- A cover for the joint between a lopper's head plate and its arm tube; it hides the tube's end and two rivets.
- Datum: the tube's top end, distances downward.
- Tube: faceted oval, 26 × 18 mm outside. A channel about 12 mm wide and 1 mm deep runs down the whole front, and a closed groove 6 mm wide and 2.8 mm deep down the middle of the back, from 80 to 336 mm.
- The plate widens to a shoulder 7 mm above the datum, which stops the cover's upward movement.
- Rivets lie below the tube's surface in round seats of 10 mm diameter, centred at 11 and 30.5 mm on front and back. The back seats are 2.5 mm deep.
- It goes on from the tube's lower end, by hand, and must then stay put without glue or screws.
- A sliding housing comes up to 52 mm.
- No working load, only knocks; sun, rain and sap.
- Make 80,000 a year.

With no load to carry, the cover needs only to flex once over the tube and then hold, so it is moulded in polypropylene with a wall of about 1.3 mm. The grade is black and UV-stabilised, as plain polypropylene turns brittle in the sun.

It is 48 mm long. That reaches from the plate's shoulder to 41 mm below the tube's end, past both rivets and clear of the sliding housing.

The lower rivet's seat doubles as the catch. A barb 3 mm wide stands 0.6 mm into it from the back wall. Its sloping side leads as the ferrule slides up, and lifts it out of the groove in the back on the way; its square side then faces the seat's lower edge with about 0.3 mm of play.

The bore is drafted by 0.6° to leave the core, so it would be loose toward the top. Straight ribs near its lower end, 0.8 mm wide and 16 mm long, press 0.04 mm into the tube's size and hold it there against rattling. Core and cavity meet at the barb's square face, so the barb needs no slide.

CAD program (OpenSCAD, mm):

```openscad
// Ferrule. z = 0 is its lower end, 41 mm below the tube's top end, and z runs up; y runs toward the back.

$fn = 96;

DRAFT = 0.6;  // degrees, along the long cores of the mouldings
LEAN = tan(DRAFT);
TUBE_WIDTH = 26;
TUBE_FLAT = 14.5;
TUBE_R = 2;
TUBE_DEPTH = 18;
TUBE_SIDE = 11;
OUTER_GROW = 2;
FERRULE_LENGTH = 48;  // the outside widens upward by the draft
FERRULE_WALL = 1.3;
BARB_AT = 6;  // the ferrule's barb snaps into the lower rivet's seat
BARB_WIDTH = 3;
BARB_HEIGHT = 0.6;
CRUSH = 0.04;
FERRULE_RIBS = [0.8, 16];
eps = 0.01;

// An outline from one half, and its mirror image across x = 0.
function mirrored(half) =
    concat(half, [for (i = [len(half) - 1 : -1 : 0]) [-half[i].x, half[i].y]]);

// The sharp corners of the tubes' faceted section, grown all round.
function corners(grow = 0) =
    let (
        dx = TUBE_WIDTH - TUBE_FLAT,
        dy = TUBE_DEPTH - TUBE_SIDE,
        facet_x = dx / norm([dx, dy]),
        facet_y = dy / norm([dx, dy]),
        flat = TUBE_FLAT / 2 + grow * facet_y / (1 + facet_x),
        side = TUBE_SIDE / 2 + grow * facet_x / (1 + facet_y),
        x = TUBE_WIDTH / 2 + grow,
        y = TUBE_DEPTH / 2 + grow
    )
    mirrored([[flat, -y], [x, -side], [x, side], [flat, y]]);

// The centres of the section's corner arcs, the same for every growth.
CENTRES = corners(-TUBE_R);

// The tubes' faceted section, grown by grow at z = 0 and by lean per mm above it, from z = bottom to z = top.
module oval(grow, bottom, top, lean = 0) {
    r = TUBE_R + grow;
    hull()
        for (c = CENTRES)
            translate([c.x, c.y, bottom])
                cylinder(h = top - bottom, r1 = r + bottom * lean, r2 = r + top * lean);
}

// The room for a tube in a moulding, from z = 0 up: drafted, with a straight crush rib on each facet and side.
module socket(grow, depth, ribs) {
    width = ribs[0];
    length = ribs[1];
    difference() {
        oval(grow, -eps, depth + eps, LEAN);
        difference() {
            for (i = [0 : len(CENTRES) - 1]) {
                a = CENTRES[i];
                b = CENTRES[(i + 1) % len(CENTRES)];
                if (abs(b.y - a.y) > eps)
                    translate([(a.x + b.x) / 2, (a.y + b.y) / 2, -2 * eps])
                        rotate(atan2(b.y - a.y, b.x - a.x))
                            translate([0, -(TUBE_R + grow - CRUSH)])
                                linear_extrude(length + 2 * eps)
                                    square([width, 2 * OUTER_GROW], center = true);
            }
            oval(grow - CRUSH, -3 * eps, length + eps);
        }
    }
}

module barb() {
    face = TUBE_DEPTH / 2;
    rotate([90, 0, 90])
        linear_extrude(BARB_WIDTH, center = true)
            polygon([
                [face + 1, -2 * eps],
                [face + 1, 4],
                [face - BARB_HEIGHT, 0.5],
                [face - BARB_HEIGHT, -2 * eps]
            ]);
}

// The ferrule's bore, from the barb up.
module ferrule_room() {
    translate([0, 0, BARB_AT])
        difference() {
            socket(0, FERRULE_LENGTH - BARB_AT, FERRULE_RIBS);
            barb();
        }
}

module mouth() {
    oval(BARB_AT * LEAN, -eps, BARB_AT, -LEAN);
}

module ferrule() {
    difference() {
        oval(FERRULE_WALL, 0, FERRULE_LENGTH, LEAN);
        mouth();
        ferrule_room();
    }
}

ferrule();
```
